- Anchors the lower end of a gas spring that holds up the tipping hood of a floor robot, one on each side.
- Datum: the spring's lower pivot axis, which runs across the robot.
- Below: a 3 mm steel floor, its top 17 mm under the axis.
- Beside: the spring's eye, whose middle plane is 10 mm outboard of the face that it is mounted on. It turns on a shoulder screw with an 8 mm shoulder and an M6 thread 11 mm long.
- The eye's outside radius is 8 mm, and the spring must swing freely.
- On the left spring, a locking tube 24 mm across runs round the rod from 20 mm off the axis, and so reaches 2 mm inboard of that face.
- Worst load: 1.3 kN along the spring, when the hood is locked open over a full tank.
- Indoors, occasionally damp.
- Yearly need: 400.

The screw sets the thickness: its 11 mm of thread wants a 12 mm plate, tapped M6 right through. That also makes the foot stiff against the spring's offset. At 1.3 kN, acting 16 mm from the plate's middle, the bending is 20.8 N m. The 40 x 12 mm base has 960 mm³, so it sees about 22 MPa.

The plate is laser cut from S235 and welded to the floor along its 40 mm base, which spreads the load into the thin sheet. From there it tapers to 26 mm, and it ends 13 mm above the axis with 10 mm corner radii. The spring's eye lies wholly outside its flat face. The left spring's locking tube reaches 2 mm behind that face, but it starts 20 mm from the axis, and the plate's rounded top ends within 16 mm of it, so nothing limits the swing. The piece is small enough to tumble, and is powder coated after welding, with the thread kept clear.

CAD program (build123d, mm):

```python
"""Strut foot, drawn lying flat: z runs along the pivot axis, and +y is up on the robot."""

from build123d import *

RAIL = 40
RAIL_Z = 280
FLOOR_Z, SHEET = RAIL_Z + RAIL, 3
FLOOR_TOP = FLOOR_Z + SHEET
BOSS_T = 12
STRUT_FOOT = (-85, 340)
CUT = Mode.SUBTRACT


def polygon(corners):
    """A face through corners (x, y), or (x, y, radius) where they are rounded."""
    face = Face(Wire.make_polygon([c[:2] for c in corners]))
    for c in corners:
        if len(c) > 2:
            face = face.fillet_2d(c[2], [face.vertices().sort_by_distance((*c[:2], 0))[0]])
    return face if face.normal_at().Z > 0 else -face


class Outline(BaseSketchObject):
    """A polygon with rounded corners."""

    def __init__(self, *corners, mode=Mode.ADD):
        super().__init__(polygon(corners), mode=mode)


low = FLOOR_TOP - STRUT_FOOT[1]
high = 13

with BuildPart() as lug:
    with BuildSketch():
        Outline((-20, low), (20, low), (13, high, 10), (-13, high, 10))
        Circle(3, mode=CUT)
    extrude(amount=BOSS_T)

result = lug.part
```
